This plate carries the moving blade and lever of a hand shear, 2,000 a year, indoors; measure x forward and z up from the base's rear corner, and y sideways from the lower plate's inner face. It joins a neck 82 mm long whose face is at y = 10 and top at z = 75, gives blade and lever arm a flat running face at y = 12, and stays above a cut strip that falls rearward at 16° from x = 71, z = 60. It takes the blade pivot at (68, 120), 18 mm journal, M14 × 1.5, 40 kN if the blade jams; the arm pivot at (245, 197), 16 mm, M12 × 1.5, 19 kN; a 25 mm bar die with a 29.8 × 3 mm collar at (136, 122.5); an M12 post at (209, 192); a hooked 5 mm spring wire at (223, 183); and a 12 kN stop at (259, 161).

The plate has to weld well and still hold bores in line, so I use 20 mm S355, laser cut, and finish it after welding and stress relief. Above the weld it is faced 2 mm down to 18 mm, which puts the running face at y = 12 whatever the weld has pulled.

The lower edge has a 35° bevel with a 3 mm root face, so the joint to the neck can be filled from below and dressed flush with the ramp. The strip then meets no step.

Each pivot gets a journal seat 9.5 mm deep with the thread behind it, because the journals overhang on one side and need a close bore at the face. The nose around the arm pivot has an 18 mm radius, 10 mm of metal round the seat. The throat's inside corner has a 15 mm radius, since the cut tries to open it. The spring's hole is countersunk to 14 mm for the wire's bend.

CAD program (FreeCAD, mm):

```python
"""Upper plate, drawn flat.

x is forward as in the brief, and y here is the brief's z (up). z = 0 is the far face, at the brief's y = 30,
and z rises toward the lower plate: z = 30 - the brief's y.
"""

from math import acos, asin, atan2, cos, degrees, radians, sin, sqrt

import FreeCAD as App
import Part
from FreeCAD import Vector

EDGE_R, CHAMFER = 2, 1  # corners that hands meet; mouth of the die's bore, under the collar
LENGTH = 295
FOOT_T = 5
LOWER_H = 70
TABLE = FOOT_T + LOWER_H
PIVOT, AXLE, POST = Vector(68, 120), Vector(245, 197), Vector(209, 192)  # of blade, arm and hold-down
BACK = [Vector(0, 133), Vector(98, 205)]
UPPER_T, FACING, WELD_LEG = 20, 2, 8  # above the neck's fillet weld it is faced on the finished frame
FACED_T = UPPER_T - FACING
WELD_ROOT, WELD_BEVEL = 3, 35  # root face and degrees of the groove for the neck's weld
RAMP = [Vector(0, 42), Vector(71, 63), Vector(85, 76)]  # a lead-in turns the cut strip down, and it runs on under the neck at the blades' own angle
THROAT, THROAT_R = [Vector(85, 93), Vector(130, 93)], 15
NOSE_R, CHIN, CHIN_R = 18, Vector(232, 117), 10
DIE_D = 25
DIE_COLLAR_T = 3
DIE_RECESS = 30
BLADE_R = 20  # upper blade
BLADE_REACH = 210
SHUT = -6.3  # degrees: the edges have crossed to the tip, and the links stay 7 above them
ROD_AT = Vector(67, -13)
CRANK = Vector(41, 27)
HUB_FLAT = 15  # the upper stop's face, from the bore's centre
LINK_L = 74
SPUR_L, SPUR_W, SPUR_ANGLE, PAD_W = 29, 8, -63, 13  # the lower stop: a spur on the far link and its pad on the upper plate
SPIGOT = 9.5  # depth of the journals' seats in the upper plate
PIVOT_BOLT = (14, 18)
AXLE_BOLT = (12, 16)
POST_HOLE = 13
WIRE = 5
COIL_R = 14
COIL_TURN = 2340
TANG_R = 9
TANG_HOLE = 6
TANG_SINK = 14
GROOVE_D = 10


def polar(length, angle):
    return Vector(length * cos(radians(angle)), length * sin(radians(angle)), 0)


def heading(vector):
    return degrees(atan2(vector.y, vector.x))


def turned(vector, angle):
    return App.Rotation(Vector(0, 0, 1), angle).multVec(vector)


def tangent(a, ra, b, rb):
    """The ends of the line that runs from circle a to circle b and has both on its left."""
    way = b - a
    out = polar(1, heading(way) - degrees(acos((ra - rb) / way.Length)))
    return [a + out * ra, b + out * rb]


def linkage(blade_angle):
    """For an angle of the blade: the arm's link pin, and the angle of the links."""
    low = PIVOT + polar(BLADE_REACH, blade_angle)
    span, crank = (low - AXLE).Length, CRANK.Length
    angle = heading(low - AXLE) + degrees(acos((crank**2 + span**2 - LINK_L**2) / (2 * crank * span)))
    high = AXLE + polar(crank, angle)
    return high, heading(low - high)


def spur_end(width):
    """The ends of the lower stop's face, in the link's coordinates."""
    return [turned(Vector(SPUR_L, side * width / 2, 0), SPUR_ANGLE) for side in (1, -1)]


OPEN = heading(AXLE - PIVOT) - degrees(asin((BLADE_R + HUB_FLAT) / (AXLE - PIVOT).Length))
HIGH_PIN, _ = linkage(OPEN)
SHUT_PIN, SHUT_LINK = linkage(SHUT)
PAD = [SHUT_PIN + turned(end, SHUT_LINK) for end in (spur_end(SPUR_W)[0], spur_end(PAD_W)[1])]
WELD_FACE = App.Placement(Vector(0, TABLE - WELD_ROOT, UPPER_T), App.Rotation(Vector(1, 0, 0), WELD_BEVEL))
DIE = PIVOT + turned(ROD_AT, OPEN)
LEG_ANGLE = heading(HIGH_PIN - POST) - degrees(asin((COIL_R + (GROOVE_D + WIRE) / 2) / (HIGH_PIN - POST).Length))
COIL_START = LEG_ANGLE + 90 + COIL_TURN
TANG = polar(COIL_R, COIL_START) + polar(TANG_R, COIL_START + 90)


def corners(solid, *points):
    """The upright edges of the plate at these points of its outline."""
    middle = Vector(0, 0, UPPER_T / 2)
    return [min(solid.Edges, key=lambda e: (e.CenterOfMass - point - middle).Length) for point in points]


def upper_plate_blank():
    rise = BACK[1].y - AXLE.y
    crown = Vector(AXLE.x - sqrt(NOSE_R**2 - rise**2), BACK[1].y, 0)  # where the back meets the nose
    pad_end, nose_start = tangent(PAD[1], 0, AXLE, NOSE_R)
    sides = Part.makePolygon([crown, *BACK[::-1], *RAMP, *THROAT, CHIN, PAD[0], pad_end, nose_start])
    nose = Part.Arc(nose_start, AXLE + Vector(0, NOSE_R, 0), crown).toShape()
    blank = Part.Face(Part.Wire(sides.Edges + [nose])).extrude(Vector(0, 0, UPPER_T))
    blank = blank.makeFillet(THROAT_R, corners(blank, RAMP[1], *THROAT, crown))
    blank = blank.makeFillet(CHIN_R, corners(blank, CHIN))
    return blank.makeFillet(EDGE_R, corners(blank, *BACK, PAD[1]))


def bore(place, d, z=0):
    """A cylinder from height z up through the upper face."""
    return Part.makeCylinder(d / 2, UPPER_T - z, Vector(place.x, place.y, z))


plate = upper_plate_blank()
bevel = Part.makeBox(2 * LENGTH, 2 * LENGTH, LENGTH, Vector(-LENGTH, -LENGTH, 0))
plate = plate.cut(bevel.transformed(WELD_FACE.toMatrix()))
# the face on which blade and arm slide
plate = plate.cut(Part.makeBox(LENGTH, LENGTH, FACING, Vector(0, TABLE + WELD_LEG, FACED_T)))

for place, (thread, journal) in ((PIVOT, PIVOT_BOLT), (AXLE, AXLE_BOLT)):
    plate = plate.cut(bore(place, thread))
    plate = plate.cut(bore(place, journal, FACED_T - SPIGOT))

plate = plate.cut(bore(POST, POST_HOLE))

collar_z = FACED_T - DIE_COLLAR_T
plate = plate.cut(bore(DIE, DIE_D))
plate = plate.cut(bore(DIE, DIE_RECESS, collar_z))
plate = plate.cut(Part.makeCone(DIE_D / 2, DIE_D / 2 + CHAMFER, CHAMFER, Vector(DIE.x, DIE.y, collar_z - CHAMFER)))

tang_at = POST + TANG
sink = (TANG_SINK - TANG_HOLE) / 2  # depth of the 90 degree countersink
plate = plate.cut(bore(tang_at, TANG_HOLE))
plate = plate.cut(Part.makeCone(TANG_HOLE / 2, TANG_SINK / 2, sink, Vector(tang_at.x, tang_at.y, FACED_T - sink)))

result = plate.removeSplitter()
Part.show(result)
```
